The lid of a pool robot turns on two of these, so we need 200,000 a year. Each stands in a pocket of the outer shell, 16.6 mm wide, that reaches 17.9 behind an upright 3.9 mm screw. Its floor ends 4.6 ahead of the screw, and there the pocket is open for the lid's arms. The screw comes up through the pocket's floor and sticks out 10.9 mm.

It carries a 3 mm steel pin, 16 long, lying across the robot 13.5 behind the screw and 17.5 above the floor. The lid's two arms run on the pin's ends, with 9.3 mm between them, and swing through 90°. Springs under the lid lift each pin with about 7 N. The same screw helps to hold the shell on the chassis; when the full robot is heaved out, count on 90 N there. It is wet with chlorinated water most of the time.

The pin must not move while the lid's arms turn on it, so the block grips it: a 2.9 bore for the 3 mm pin, 8 long. Acetal takes that press without cracking and stays true in water. It is injection moulded, drawn along the pin.

The eye is 7.6 across and 8 wide, which leaves about 0.6 to each arm and keeps the pin's ends free. The foot is a 7.8 boss, 12.6 high, with a blind pilot 11.6 deep for the screw, formed by a side core. It stands on the pocket's floor round the hole, so tightening the screw clamps the shell as well. Of the screw's 10.9, its point and the pilot's lead-in leave about 7.2 of full grip. At 90 N the thread sees about 1 MPa there, and the foot presses the floor with about 3 MPa.

A 3 mm web joins foot and eye. It is thinner than the eye, so the arms pass beside it as they swing.

The model, in CadQuery:

```python
"""Hinge block. Its hinge pin lies along z; y is up from the pocket's floor, x forward from the screw."""

import math
import cadquery as cq

PILOT = 3.1
BOSS = 7.8
HINGE = (-282, 226)
HINGE_FLOOR = 206
HINGE_SCREW_Y = -268.5
PIN_SEAT = 2.9


def lean(height, draft):
    return abs(height) * math.tan(math.radians(draft))


def turned(profile):
    """A profile (radius, height) revolved about the y axis."""
    return cq.Workplane("XY").polyline(profile).close().revolve(360, (0, 0, 0), (0, 1, 0))


def pilot(depth, d=PILOT):
    """A thread-forming screw's hole, up from y = 0, with its lead-in."""
    return turned([(0, -1), (d / 2 + 0.5, -1), (d / 2 + 0.5, 0), (d / 2, 0.6), (d / 2 - lean(depth, 0.55), depth), (0, depth)])


eye = (HINGE[0] - HINGE_SCREW_Y, HINGE[1] - HINGE_FLOOR - 2.5)

# Foot, eye and the web between them
foot = turned([(0, 0), (BOSS / 2, 0), (BOSS / 2, 12.6), (0, 13.8)])
barrel = (
    cq.Workplane("XZ", origin=(eye[0], eye[1], 0))
    .polyline([(0, -4), (7.6 / 2, -4), (7.6 / 2 + lean(4, 2), 0), (7.6 / 2, 4), (0, 4)])
    .close()
    .revolve(360, (0, 0, 0), (0, 1, 0))
)
web = (
    cq.Workplane("XY")
    .polyline([(-3, 4), (3, 12.5), (eye[0] + 2, eye[1] + 2), (eye[0] - 2.5, eye[1] - 2)])
    .close()
    .extrude(1.5, both=True)
)
pin_seat = cq.Workplane("XY").center(*eye).circle(PIN_SEAT / 2).extrude(5, both=True)

result = foot.union(barrel).union(web).cut(pin_seat).cut(pilot(11.6))
```
